- Fills two openings in a round receiver case: a push button on one side, a window for a status light on the other.
- Datum: case centre and seam, z up. The case is 49.5 mm across, with an inner wall at 23.3 mm radius at the seam, which curves in to 23.0 mm at z = 1.8.
- Each sits in an opening 3.4 mm wide that starts 2.7 mm below the seam and runs up into the domed roof.
- Behind it is a circuit board of 21.3 mm radius, between z = -1 and z = 0. The button moves 0.3 mm inward onto a switch that springs it back.
- It must not fall out, and a finger should find it.
- 1,000 a year.

One shape for both sides keeps a single small part. At 1,000 a year I print it in a resin that lets light through, which saves a mould.

The body is 3 mm wide, so it slides with 0.2 mm of play each side. It runs from 2.5 mm below the seam to 5.4 mm above. Its outside follows the case's curve and stands 0.5 mm proud for the finger.

A flange 5 mm wide lies behind the wall and overlaps the opening by 0.8 mm on each side, so the button cannot come out. It is 1.0 mm thick, with its inner face at 21.7 mm. Its outer corners reach 22.84 mm radius, and at its top, z = 1.8, the wall is at 23.03 mm, so they clear it by 0.19 mm. A flange 1.3 mm thick would reach 23.14 mm and foul the wall by 0.11 mm, which would hold the button in by a third of its stroke.

The flange starts at z = 0.2, above the board. Below it the body steps back to 22.2 mm radius. Pressed in by 0.3 mm, it still clears the board's edge by 0.6 mm.

The model, in build123d:

```python
"""Puck lens. Safety button to starboard, status light to port. Its flange lies behind the wall; the step under it clears the board's edge through the switch's stroke."""

import functools
from build123d import *

PUCK_D = 49.5
PUCK_BELOW = 6
PUCK_ABOVE = 7.5
LENS_W = 3
LENS_SPAN = (-2.5, 5.4)
GPS_T = 1
GPS_Z = -1
LENS_AT, LENS_PROUD, LENS_RELIEF, LENS_PLAY = 21.7, 0.5, 0.5, 0.2


def outline(corners):
    """A polygon of corners (x, y) or (x, y, radius)."""
    with BuildSketch() as sketch:
        with BuildLine():
            Polyline([c[:2] for c in corners], close=True)
        make_face()
        for x, y, radius in (c for c in corners if len(c) > 2 and c[2]):
            fillet(sketch.vertices().sort_by_distance((x, y, 0))[0], radius)
    face = sketch.face()
    return face if face.normal_at().Z > 0 else -face


def turned(corners, mode=Mode.ADD):
    """Revolves a profile of (radius, z) about the z axis."""
    with BuildSketch(Plane.XZ) as section:
        add(outline(corners))
    revolve(section.sketch, Axis.Z, mode=mode)


@functools.cache
def puck_body(inset=0):
    """The whole puck about its seam, or the room inside it."""
    r, top, bottom = PUCK_D / 2 - inset, PUCK_ABOVE - inset, inset - PUCK_BELOW
    with BuildPart() as body:
        turned([(0, bottom), (14.5 - inset * 0.15, bottom, 6 - inset), (r - 0.1, bottom + 3 - inset * 0.25, 3.4 - inset), (r, 0),
                (r - 0.1, top - 2.3 + inset * 0.15, 5.8 - inset), (8, top, 50 - inset), (0, top)])
    return body.part


corner = (Align.MIN, Align.CENTER, Align.MIN)
with BuildPart() as lens:
    with Locations((LENS_AT + LENS_RELIEF, 0, LENS_SPAN[0])):
        Box(5, LENS_W, LENS_SPAN[1] - LENS_SPAN[0], align=corner)
    add(puck_body(-LENS_PROUD), mode=Mode.INTERSECT)
    with Locations((LENS_AT, 0, GPS_Z + GPS_T + LENS_PLAY)):
        Box(1, LENS_W + 2, 1.6, align=corner)  # thin enough for its corners to clear the wall, which curves in

result = lens.part
```
